Design the plunger of a reusable 30 ml syringe for a bench infusion pump; it seals and drives the liquid in a borosilicate glass barrel, whose ground 22.6 mm bore ends 114 mm from the open end in a flat floor with a 1.2 mm corner radius. A flat pusher, square to the axis and travelling from 148 to 3 mm behind the open end, pushes it through a 75 mm stroke with 167 N, or 167 / 401 mm² = 4.2 bar, as its half of the thrust, and a 15 mm stop collar centred 22.4 mm from the plunger's axis can stand beside the pushed end. The same pusher drives a second syringe alongside, with 334 N in all; if one line is blocked, nearly all of that falls on its plunger, 334 N / 401 mm² = 0.83 MPa or 8.3 bar. Gloved users pull it back by hand to fill the syringe and remove it for autoclaving at 121 °C; it works at 4 to 40 °C in water and ethanol, may weep slightly, and is needed 2,000 times a year.

The seal is a wetted fit with 0.006 mm of clearance, which decides the material. From 20 to 40 °C a stainless plunger would outgrow the glass bore by 12.7 × 10⁻⁶ × 22.6 × 20 = 0.0057 mm, nearly the whole gap. The plunger is therefore borosilicate glass like the barrel, formed hollow on a glass lathe, annealed, and ground to 22.594 mm as a pair with its barrel.

At 144 mm long it stands 30 mm out of the empty barrel. That leaves room for gloved fingers on the 18 mm stem, in front of a 27 mm button that clears the stop collar by 1.4 mm. The front edge has a 2 mm radius, which clears the corner of the barrel's floor.

Body and stem walls are an even 1.8 mm, and both ends are closed to keep liquid out. At that thickness the flat front end would see about 0.75 × 0.42 MPa × (9.5 / 1.8)² = 9 MPa under its half of the thrust. That is high for ground glass, for which 7 MPa is usual. With its line blocked it would see 0.75 × 0.83 MPa × (9.5 / 1.8)² = 17 MPa. The front end is therefore thickened inward to 4 mm. Even if the thinner wall did nothing to hold its edge straight, it sees no more than 1.2 × 0.83 MPa × (9.5 / 4)² = 6 MPa. It still needs a proof test.

The model, in build123d:

```python
"""Syringe plunger; z runs forward from the button's pushed face."""

from build123d import *

BORE = 22.6
PLUNGER_L, PLUNGER_PLAY, PLUNGER_WALL, BUTTON_D, BUTTON_T, STEM_D, STEM_L = 144, 0.006, 1.8, 27, 3, 18, 22.5
PLUNGER_END = 4  # the flat front end, thicker than the wall to bear the whole thrust


def rounded(corners):
    """A polygon; a third number rounds that corner."""
    with BuildSketch() as shape:
        Polygon(*[c[:2] for c in corners], align=None)
        for x, y, r in (c for c in corners if len(c) == 3):
            fillet(shape.vertices().sort_by_distance((x, y, 0))[0], r)
    return shape.sketch


def turned(profile):
    """A round body from its (radius, z) corners."""
    with BuildPart() as body:
        with BuildSketch(Plane.XZ):
            add(rounded(profile))
        revolve(axis=Axis.Z)
    return body.part


def plunger_profiles(stock=0):
    """Outside and room; stock is left on the body for grinding."""
    r, stem, w = (BORE - PLUNGER_PLAY) / 2, STEM_D / 2, PLUNGER_WALL
    outer = [(0, 0), (BUTTON_D / 2, 0, 1.4), (BUTTON_D / 2, BUTTON_T, 1.4), (stem, BUTTON_T, 2.5), (stem, STEM_L, 2),
             (r + stock, STEM_L + 3, 2), (r + stock, PLUNGER_L, 2), (0, PLUNGER_L)]
    inner = [(0, BUTTON_T), (stem - w, BUTTON_T, 3), (stem - w, STEM_L + 1, 2), (r - w, STEM_L + 4, 2),
             (r - w, PLUNGER_L - PLUNGER_END, 2), (0, PLUNGER_L - PLUNGER_END)]
    return outer, inner


outer, inner = plunger_profiles()
with BuildPart() as plunger:
    add(turned(outer))
    add(turned(inner), mode=Mode.SUBTRACT)

result = plunger.part
```
